This is the free roller under the nose of a cleaning robot. It trails behind a swivel and turns with every change of direction. Sizes are from the roller's axis.

- Runs on a fixed 3 mm steel pin, 11.5 mm above the floor.
- Sits in a pocket 21.2 mm wide at its mouth and 20.8 mm at its roof, which lies 12.5 mm above the axis. The pocket's front wall is curved: 12.2 mm away in the middle, 10.1 mm away at 10 mm to either side.
- Carries up to 18 N, at 0.26 m/s, on hard floor and short carpet.
- Must swivel on the spot without scrubbing the floor.
- Is watched from above by an infrared lamp and receiver, through a window in the pocket's roof, to tell whether it turns.
- Gets hair and dust, and is taken out and wiped by the user.
- 30,000 a year.

The pin's height fixes the diameter at 23 mm. A straight cylinder that size would strike the curved front wall at its ends, and would scrub along its whole width when it swivels. So the roller is a barrel, 23 mm across in the middle and 18.4 mm at the ends. It touches a hard floor near one point and clears the wall. At 20 mm wide it has at least 0.4 mm of play each side, where the pocket is narrowest.

It is moulded in ABS. The mould parts round the middle, at the largest diameter, so both halves draw freely. A solid barrel would sink as it cools, so each end is cored out, leaving a 2 mm web between rim and hub. The bore is 3.16 mm in the middle and opens to 3.36 mm at both ends, which lets two core pins draw and leaves the roller loose on its pin.

A smooth roller of one colour all round would give the receiver above no sign that it turns. So half of the rim, 180° round and over the full 20 mm, is moulded in white ABS and the rest of the roller in black, in a two-shot mould. The white goes right through the rim, because paint would wear off on the floor. The black is coloured with carbon black, as some black dyes let infrared through. It is moulded first, and its two faces across the rim, to which the white fuses, lean 1° from the middle so that they draw too. The white also fuses to the edge of the web, 7.5 mm from the axis.

CAD program (build123d, mm):

```python
"""Caster roller. Its axis is z, with its middle at z = 0; on the robot it lies level."""

from build123d import *

ADD = Mode.ADD
CUT = Mode.SUBTRACT
KEEP = Mode.INTERSECT
ROLLER_D = 23
ROLLER_W = 20
ROLLER_PIN = (3, 30)


def spots(places, z=0):
    return [Location((p[0], p[1], z), p[2] if len(p) > 2 else 0) for p in places]


def outline(points, grow=0):
    """A polygon; a third number rounds that corner."""
    with BuildSketch() as sketch:
        Polygon(*[p[:2] for p in points], align=None)
        if grow:
            offset(amount=grow, kind=Kind.INTERSECTION)
        for x, y, radius in (p for p in points if len(p) > 2):
            fillet(sketch.vertices().sort_by_distance((x, y, 0))[0], radius)
    return sketch.sketch


def turned(points, mode=ADD, at=((0, 0),)):
    """Revolves a section of (radius, z) about z."""
    body = revolve(Plane.XZ * outline(points), Axis.Z, mode=Mode.PRIVATE)
    with Locations(*spots(at)):
        add(body, mode=mode)


r, half, end, bore = ROLLER_D / 2, ROLLER_W / 2, ROLLER_D / 2 - 2.3, ROLLER_PIN[0] / 2 + 0.08
with BuildPart() as roller:
    with BuildSketch(Plane.XZ):
        with BuildLine():
            ThreePointArc((end, -half), (r, 0), (end, half))
            Polyline((end, half), (bore + 0.1, half), (bore, 0), (bore + 0.1, -half), (end, -half))
        make_face()
    revolve(axis=Axis.Z)
    for s in (1, -1):  # cored from both ends
        turned([(3.2, s * half), (3.35, s), (end - 1.35, s), (end - 1.2, s * half)], CUT)

# Half of the rim is white, right through, so that the receiver sees the roller turn
with BuildPart() as white_side:
    # Its faces across the rim lean 1 degree, the draft of the black shot; it meets the web just inside the rim
    extrude(Plane.XZ * outline([(0, 0), (-0.2, -half - 1), (r + 1, -half - 1), (r + 1, half + 1), (-0.2, half + 1)]), r + 1, both=True)
    turned([(0, -half - 2), (end - 1.7, -half - 2), (end - 1.7, half + 2), (0, half + 2)], CUT)

shots = []
for mode in (CUT, KEEP):  # the black shot, then the white
    with BuildPart() as shot:
        add(roller.part)
        add(white_side.part, mode=mode)
    shots.append(shot.part)

with BuildPart() as fused:
    add(shots, clean=False)  # one piece; without cleaning, the line between the colours stays on its faces

result = fused.part
```
